This part carries an optical encoder's spindle and sensor; their gap is 0.08 mm. Datum: shaft axis and housing seat, y up, z toward the motor.

Seat: a 28 H7 hole in a 4 mm wall, with room 79 mm across. M3 screws come through at (±21.5, ±21.5). A cable grommet 13 mm across stands on the seat at (0, 34).

Spindle: bearing 8 × 19 × 6 (width −0.12), front face at z = −3.2, clamped from behind; bearing 8 × 16 × 5 from z = 1.8 to 6.8, then a 3 mm wave spring pushing back with 9 N. A coupling hub starts at z = 11.6.

On a plane at z = −9: bearing clamp, M3 at (±17.5, 0); cap, M3 at (±36, −3); sensor, M2.5 at (±4, −25.4), with 2.5 mm dowels at (±8.5, −25.4); board, M2.5 at (±19, 17).

−15 to 80 °C; 3,000 a year.

Both bearings must share one axis and keep their fit when hot. Steel grows with the bearing rings; an aluminium seat of 19 mm would open by about 12 µm over 60 K. Free-cutting steel suits the turning and the many small threads, and nickel plating stops rust.

The bores step down from the rear, 19 then 16 mm, so both are cut in one chucking. A 1.2 mm lip with a 12 mm mouth holds the spring. The first seat is 5.8 mm deep, so even a 5.88 mm ring stands proud and gets clamped.

Outside, a nose just under 28 mm centres the body in the wall. It ends at z = 11, 0.6 mm short of the hub. The flange is 78 mm across and 9 mm thick, and every thread runs right through it. A 16 mm notch, open to the rim, leaves 1.5 mm round the grommet. The dowel holes are reamed to 2.48 mm for a press fit.

The part in build123d (millimetres):

```python
"""Encoder body."""

import math
from build123d import *

PITCH = {2.5: 0.45, 3: 0.5, 4: 0.7, 6: 1}
DRILL_POINT, LEAD = 140, 0.3
DOWEL_DEPTH = 4.5
ENCODER_NOSE = 28
ENCODER_SCREWS = [(side * 21.5, k * 21.5) for side in (1, -1) for k in (1, -1)]
GROMMET_Z = 34
BODY, BODY_FLANGE, BODY_NOTCH, BODY_NOSE_LENGTH, BODY_LIP, BODY_MOUTH = 78, 9, 16, 11, 1.2, 12
FIXED_BEARING, LOOSE_BEARING = (8, 19, 6, 11.5), (8, 16, 5, 10.6)  # 698 and 688: bore, outside, width, inner ring
NIP = 0.2  # the fixed ring, 6 -0.12 wide, stands this proud of its seat, so the retainer always clamps it
FIXED_Z = -BODY_FLANGE - NIP
COLLAR_Z = FIXED_Z + FIXED_BEARING[2]
RETAINER_SCREWS = [(-17.5, 0), (17.5, 0)]
FRAME_SCREWS, SPACER_SCREWS = [(side * 4, -25.4) for side in (1, -1)], [(side * 19, 17) for side in (1, -1)]
FRAME_DOWELS = [(side * 8.5, -25.4) for side in (1, -1)]  # they hold the sensor's scale square to the lines of the spindle's code disc within 0.1 degree
FRAME_DOWEL_TIGHT = 2.48
CAP_SCREWS = [(side * 36, -3) for side in (1, -1)]
BODY_THREADS = {3: ENCODER_SCREWS + RETAINER_SCREWS + CAP_SCREWS, 2.5: FRAME_SCREWS + SPACER_SCREWS}


def point_height(d):
    return d / 2 / math.tan(math.radians(DRILL_POINT / 2))


def drilled_depth(size, depth):
    """Depth of the tap drill's full diameter under a thread of that depth."""
    return depth + 2 * PITCH[size]


def tapped(size, depth, through=False):
    """The room of a tapped hole that goes down from z = 0, with its chamfer and the tap drill's end."""
    major, core = size / 2, (size - PITCH[size]) / 2
    end = [(0, -depth)] if through else [(core, -depth), (core, -drilled_depth(size, depth)), (0, -drilled_depth(size, depth) - point_height(2 * core))]
    with BuildPart() as room:
        with BuildSketch(Plane.XZ):
            Polygon((0, 0), (major + 0.15, 0), (major, -0.15), (major, -depth), *end, align=None)
        revolve(axis=Axis.Z)
    return room.part


def reamed(d, depth):
    """The room of a reamed blind hole that goes down from z = 0, with its lead-in and the drill's end."""
    core = d / 2 - 0.1
    with BuildPart() as room:
        with BuildSketch(Plane.XZ):
            Polygon((0, 0), (d / 2 + LEAD, 0), (d / 2, -LEAD), (d / 2, -depth), (core, -depth), (core, -depth - 1), (0, -depth - 1 - point_height(2 * core)), align=None)
        revolve(axis=Axis.Z)
    return room.part


def body_profile():
    """Radius and z, from the bore's mouth round the outside and back."""
    nose, fixed, loose = ENCODER_NOSE / 2 - 0.02, FIXED_BEARING[1] / 2, LOOSE_BEARING[1] / 2
    shoulder, lip = COLLAR_Z, BODY_NOSE_LENGTH - BODY_LIP
    outside = [(BODY_MOUTH / 2, BODY_NOSE_LENGTH), (nose - 0.6, BODY_NOSE_LENGTH), (nose, BODY_NOSE_LENGTH - 0.6), (nose, 0), (BODY / 2 - LEAD, 0), (BODY / 2, -LEAD), (BODY / 2, -BODY_FLANGE)]
    inside = [(fixed + LEAD, -BODY_FLANGE), (fixed, LEAD - BODY_FLANGE), (fixed, shoulder), (loose + LEAD, shoulder), (loose, shoulder + LEAD), (loose, lip), (BODY_MOUTH / 2, lip)]
    return outside, inside


outside, inside = body_profile()
with BuildPart() as body:
    with BuildSketch(Plane.XZ):
        Polygon(*outside, *inside, align=None)
    revolve(axis=Axis.Z)
    with BuildSketch():  # the notch clears the grommet
        SlotCenterPoint((0, GROMMET_Z + BODY_NOTCH), (0, GROMMET_Z), BODY_NOTCH)
    extrude(amount=-BODY_FLANGE, mode=Mode.SUBTRACT)
    for size, places in BODY_THREADS.items():
        with Locations(*[Pos(x, y, -BODY_FLANGE) * Rot(180, 0, 0) for x, y in places]):
            add(tapped(size, BODY_FLANGE, through=True), mode=Mode.SUBTRACT)
    with Locations(*[Pos(x, y, -BODY_FLANGE) * Rot(180, 0, 0) for x, y in FRAME_DOWELS]):
        add(reamed(FRAME_DOWEL_TIGHT, DOWEL_DEPTH), mode=Mode.SUBTRACT)

result = body.part
```
